- One of two supports that carry a mower's engine plate above its deck.
- Datum: the deck's top face on the crankshaft's axis; x is across, y along the machine.
- The engine plate's underside is 88 mm above the deck.
- Bolts, M8: at x = 118, y = ±90, both into the deck and into the plate. The second bearer is opposite, at -x.
- A clutch and pulley of up to 140 diameter turn between the bearers. The clutch's socket reaches x = -74, and its lead must leave sideways there, 49 above the deck.
- Nuts must be reachable from the machine's side.
- Load: about 50 kg of engine, generator and cutter, with jolts of 3 g; engine speed 2,280 rpm.
- Outdoors, among clippings.
- 600 a year.

The bearer has to leave the middle free and still give two bolted faces. A channel folded from 4 mm S235 does both: 88 mm high, with flanges 46 wide. Its web stands at x = 90, 20 mm clear of the clutch, and its open side faces outward, so a spanner reaches the nuts from the machine's side.

Jolts bring 50 × 9.81 × 3 = 1.5 kN, shared by two webs 250 mm long and 4 thick. That presses them with under 1 MPa. But the bolts stand 26 mm from the web's middle, so each one's share of 368 N can bend flange and web with 9.6 N m. If 60 mm of length resists it at each bolt, that is 60 MPa, a quarter of S235's yield point, so stiffness matters more than strength. The ends are left open for welded ribs.

The 9 mm bolt holes lie 28 mm from the web's back, in both flanges at the same places. A 25 mm hole in the web, 49 above the deck, takes a grommet for the clutch lead. Both bearers have it, so one pattern turned round serves both sides. Laser and press brake need no special tool.

The model, in OpenSCAD:

```openscad
// Engine bearer. A channel along y, open toward +x. Its origin is on the web's back, level with the deck's top, 90 to the +x side of the crankshaft's axis.

$fn = 96;

PLATE = 4;
DECK_Z = 216;
ENGINE_Z = 310;
ENGINE_PLATE = 6;
BEARER_X = 90;
BEARER_FLANGE = 46;
BEARER_LENGTH = 250;
BEARER_BOLTS = [236, 180];
BEARER_HEIGHT = ENGINE_Z - ENGINE_PLATE - DECK_Z;
CLUTCH_PLUG_Z = -45;
LEAD_HOLE = 25;
CLEAR_M8 = 9;
SIGNS = [-1, 1];
eps = 1;

// A rectangle from the origin, with its two corners at x = 0 rounded.
module round_backed(width, height, radius) {
    hull() {
        for (y = [radius, height - radius])
            translate([radius, y]) circle(radius);
        translate([radius, 0]) square([width - radius, height]);
    }
}

// The section of the folded sheet; the inner bend radius is one thickness.
module folded(flange, height, thickness) {
    difference() {
        round_backed(flange, height, 2 * thickness);
        translate([thickness, thickness])
            round_backed(flange, height - 2 * thickness, thickness);
    }
}

difference() {
    rotate([90, 0, 0])
        linear_extrude(BEARER_LENGTH, center = true)
            folded(BEARER_FLANGE, BEARER_HEIGHT, PLATE);

    for (s = SIGNS)
        translate([BEARER_BOLTS[0] / 2 - BEARER_X, s * BEARER_BOLTS[1] / 2, -eps])
            cylinder(d = CLEAR_M8, h = BEARER_HEIGHT + 2 * eps);

    // for the clutch's lead
    translate([-eps, 0, ENGINE_Z + CLUTCH_PLUG_Z - DECK_Z])
        rotate([0, 90, 0])
            cylinder(d = LEAD_HOLE, h = PLATE + 2 * eps);
}
```
